Inside a robot's elbow, two cable trunks split to four motors through plug pairs. Design what holds them, facing a hand hatch.

From the elbow's axis, x forward, y toward the hatch, z up:
- Hatch: 104 wide, 90 high, centred at x = −20, z = 145, in the wall at y = 68.
- Support: a ledge at z = 207, x −64 to 10, y 42 to 53, with M4 threads at x = −52 and −2, y = 47. Everything comes in from above, through an opening x −76 to 112, y ±42.
- Four 8-pole plugs (cut-out 22.2 × 10) and four 6-pole plugs (18 × 10), each with a 4.4 × 1.5 catch notch. They snap into 2 mm sheet, and need 14 mm of finger room at their sides.
- Plugging takes 40 N.
- Cord grips: a 30 mm hole beside the plugs for the trunks, and a 22 mm hole facing forward at y = −23, z = 161 for four leads.
- 400 a year.

Eight plugs and one grip make nine places, so I lay them out three by three on a panel of about 104 by 94 mm. Pitches are 32 and 29 mm. An 8-pole housing is 18 mm wide, which leaves the 14 mm for fingers.

The plugs ask for 2 mm sheet. DC01 bends well at that thickness and is zinc-plated afterwards. One laser-cut blank with two bends does everything. A 70 mm wide neck folds over at the top into a foot on the ledge, with two 4.5 mm holes. At one side a 36 mm high tab folds back and holds the 22 mm grip, square to the panel.

The panel hangs from its top, so pushing a bottom plug bends it. The weakest line is the top row, where two cut-outs and the 30 mm hole leave 104 − 74.4 = 29.6 mm. There 40 N × 58 mm over 29.6 × 2² / 6 mm³ gives 118 MPa. That is near what soft sheet bears, so fitters should support the panel.

The model, in CadQuery:

```python
"""Connector bracket."""

import cadquery as cq

CLEARANCE = {3: 3.4, 4: 4.5, 5: 5.5, 6: 6.6, 8: 9, 10: 11, 16: 18}

ELBOW_TOP = 213
BRACKET_SEAT = ELBOW_TOP - 6
BRACKET_TAPS = [(-52, 47), (-2, 47)]  # M4

BRACKET_SHEET, PANEL_SIZE, BRACKET_NECK = 2, (104, 94), (-62, 8)
PANEL = cq.Plane(origin=(-14, 24, 146), xDir=(-1, 0, 0), normal=(0, 1, 0))
BRACKET_TAB_X, BRACKET_TAB_END, BRACKET_TAB_Z, BRACKET_FOOT_END = -72, -38, (143, 179), 52
PAIR_COLUMN, PAIR_ROW, PAIR_POLES = 32, 29, (8, 6)  # power with brake, then encoder
PAIR_SPOTS = [[(PAIR_COLUMN * u, PAIR_ROW * v) for u, v in cells] for cells in (((1, -1), (-1, -1), (1, 1), (0, 1)), ((0, -1), (-1, 0), (1, 0), (0, 0)))]  # J3 to J6
# Each grommet is slit, and goes in after the leads, whose plugs pass the bare hole.
TRUNK_GRIP_SPOT, TRUNK_GRIP_HOLE = (-PAIR_COLUMN, PAIR_ROW), 30
LEAD_GRIP_SPOT, LEAD_GRIP_HOLE = (-23, sum(BRACKET_TAB_Z) / 2), 22
POLE = 4.2
HOUSING = 9.6
EAR = 2


def housing_width(poles):
    return POLE * poles / 2 + 1.2


def cut_out(panel, poles, spots):
    """The hole that a housing snaps into, with a notch for its catch."""
    u, v = housing_width(poles) / 2 + EAR + 0.1, HOUSING / 2 + 0.2
    notch = v + 1.5
    return (
        panel.pushPoints(spots)
        .rect(2 * u, 2 * v)
        .cutBlind(-BRACKET_SHEET)
        .pushPoints([(x, y + notch / 2) for x, y in spots])
        .rect(4.4, notch)
        .cutBlind(-BRACKET_SHEET)
    )


def bracket_panel():
    """The flat middle of the bracket, as far as its two bends."""
    x, z, knee = PANEL.origin.x, PANEL.origin.z, 2 * BRACKET_SHEET
    left, right = x - BRACKET_TAB_X - knee - 2, -PANEL_SIZE[0] / 2
    low, high = -PANEL_SIZE[1] / 2, PANEL_SIZE[1] / 2
    top = BRACKET_SEAT - BRACKET_SHEET - z
    panel = (
        cq.Workplane(PANEL)
        .polyline([
            (right, low),
            (left, low),
            (left, BRACKET_TAB_Z[0] - z),
            (left + 2, BRACKET_TAB_Z[0] - z),
            (left + 2, BRACKET_TAB_Z[1] - z),
            (left, BRACKET_TAB_Z[1] - z),
            (left, high),
            (x - BRACKET_NECK[0], high),
            (x - BRACKET_NECK[0], top),
            (x - BRACKET_NECK[1], top),
            (x - BRACKET_NECK[1], high + 2),
            (right, high + 2),
        ])
        .close()
        .extrude(-BRACKET_SHEET)
        .edges("|Y and (<Z or >X)")
        .fillet(4)
    )
    for poles, spots in zip(PAIR_POLES, PAIR_SPOTS):
        panel = cut_out(panel, poles, spots)
    return panel.pushPoints([TRUNK_GRIP_SPOT]).circle(TRUNK_GRIP_HOLE / 2).cutBlind(-BRACKET_SHEET)


t, front = BRACKET_SHEET, PANEL.origin.y

# each inside radius is one thickness
foot = (
    cq.Workplane("YZ", origin=(BRACKET_NECK[0], 0, 0))
    .moveTo(front, BRACKET_SEAT - 2 * t)
    .lineTo(front, BRACKET_SEAT - t)
    .tangentArcPoint((front + t, BRACKET_SEAT), relative=False)
    .lineTo(BRACKET_FOOT_END, BRACKET_SEAT)
    .lineTo(BRACKET_FOOT_END, BRACKET_SEAT + t)
    .lineTo(front + t, BRACKET_SEAT + t)
    .tangentArcPoint((front - t, BRACKET_SEAT - t), relative=False)
    .lineTo(front - t, BRACKET_SEAT - 2 * t)
    .close()
    .extrude(BRACKET_NECK[1] - BRACKET_NECK[0])
)
tab = (
    cq.Workplane("XY", origin=(0, 0, BRACKET_TAB_Z[0]))
    .moveTo(BRACKET_TAB_X + 3 * t, front)
    .lineTo(BRACKET_TAB_X + 2 * t, front)
    .tangentArcPoint((BRACKET_TAB_X, front - 2 * t), relative=False)
    .lineTo(BRACKET_TAB_X, BRACKET_TAB_END)
    .lineTo(BRACKET_TAB_X + t, BRACKET_TAB_END)
    .lineTo(BRACKET_TAB_X + t, front - 2 * t)
    .tangentArcPoint((BRACKET_TAB_X + 2 * t, front - t), relative=False)
    .lineTo(BRACKET_TAB_X + 3 * t, front - t)
    .close()
    .extrude(BRACKET_TAB_Z[1] - BRACKET_TAB_Z[0])
)

screw_holes = (
    cq.Workplane("XY", origin=(0, 0, BRACKET_SEAT))
    .pushPoints(BRACKET_TAPS)
    .circle(CLEARANCE[4] / 2)
    .extrude(t)
)
lead_hole = (
    cq.Workplane("YZ", origin=(BRACKET_TAB_X, 0, 0))
    .pushPoints([LEAD_GRIP_SPOT])
    .circle(LEAD_GRIP_HOLE / 2)
    .extrude(t)
)

result = bracket_panel().union(foot).union(tab).cut(screw_holes).cut(lead_hole)
```
